- Carries a sensor magnet on the rear end of a motor shaft, so that a chip behind it can read the angle.
- Datum: the shaft's end face and axis.
- Shaft: 5.98 mm across, with a flat 0.5 mm deep over its last 4.5 mm.
- Magnet: 6 mm across, 2.5 mm thick, magnetised across its diameter. Its outer face belongs 3.5 mm behind the shaft end, on the axis.
- Room: a tube with a 14 mm bore around it, fitted later; a plate 7 mm in front of the shaft end; a circuit board 6.2 mm behind it.
- Up to 5,000 rpm, both ways, with hard reversals, at about 95 °C.
- The angle is calibrated once, so the magnet must never slip, yet the hub must come off for service.
- 6,000 a year.

Steel would draw the magnet's field away from the chip, so the hub is brass, which also turns and taps quickly. It is round apart from two threads, a lathe part from bar.

The 6 mm bore is 6 mm deep and ends on a step. Pushed home against the shaft end, it sets the magnet's distance without a gauge. The cup at the other end is 6.03 mm wide and 2.5 mm deep, so the bonded magnet lies flush, 3.5 mm behind the shaft end. One millimetre of brass separates the two, with a 3 mm hole through it that lets air out as the magnet goes in, before the shaft; the shaft's own air leaves along its flat and through the screw holes.

Two M3 set screws stand at right angles, 2.2 mm in from the shaft end. One bears on the flat and fixes the angle; the other presses the shaft to one side of the bore, a shift of only 0.01 mm. The outside is 12 mm: that gives the threads 3 mm of wall, hides the 3 mm screws, and leaves 1 mm to the tube.

The part in CadQuery (millimetres):

```python
"""Magnet hub. z = 0 is its front face, with +z toward the motor; the shaft's end face lies at z = -6.

SHAFT_END, HUB_AT and GRUB_AT are places along the shaft, counted from the motor's mounting face.
"""

import cadquery as cq

LEAD = 0.3
SHAFT_END = -75
HUB_D, HUB_L, HUB_BORE, HUB_DEEP, HUB_VENT = 12, 9.5, 6, 6, 3
HUB_AT = SHAFT_END + HUB_DEEP
GRUB_M = 3
GRUB_AT = -72.8
GRUB_ANGLES = (90, 180)
SENSOR_MAGNET, CUP_D = (6, 2.5), 6.03


def turned(outline):
    """The half section, as (diameter, z) points, of a shape that is revolved about z."""
    return cq.Workplane("XZ").polyline([(d / 2, z) for d, z in outline]).close()


HUB_SEAT = [(HUB_BORE + 2 * LEAD, 0), (HUB_BORE, -LEAD), (HUB_BORE, -HUB_DEEP), (HUB_VENT, -HUB_DEEP)]
HUB_CUP = [(CUP_D + 2 * LEAD, -HUB_L), (CUP_D, LEAD - HUB_L), (CUP_D, SENSOR_MAGNET[1] - HUB_L), (HUB_VENT, SENSOR_MAGNET[1] - HUB_L)]

bore = turned([(0, 0), *HUB_SEAT, *HUB_CUP[::-1], (0, -HUB_L)]).revolve(360, (0, 0, 0), (0, 1, 0))
hub = cq.Workplane("XY").circle(HUB_D / 2).extrude(-HUB_L).edges("%CIRCLE").chamfer(LEAD).cut(bore)

grub = cq.Workplane("YZ", origin=(0, 0, GRUB_AT - HUB_AT)).circle(GRUB_M / 2).extrude(HUB_D)
for angle in GRUB_ANGLES:
    hub = hub.cut(grub.rotate((0, 0, 0), (0, 0, 1), angle))

result = hub
```
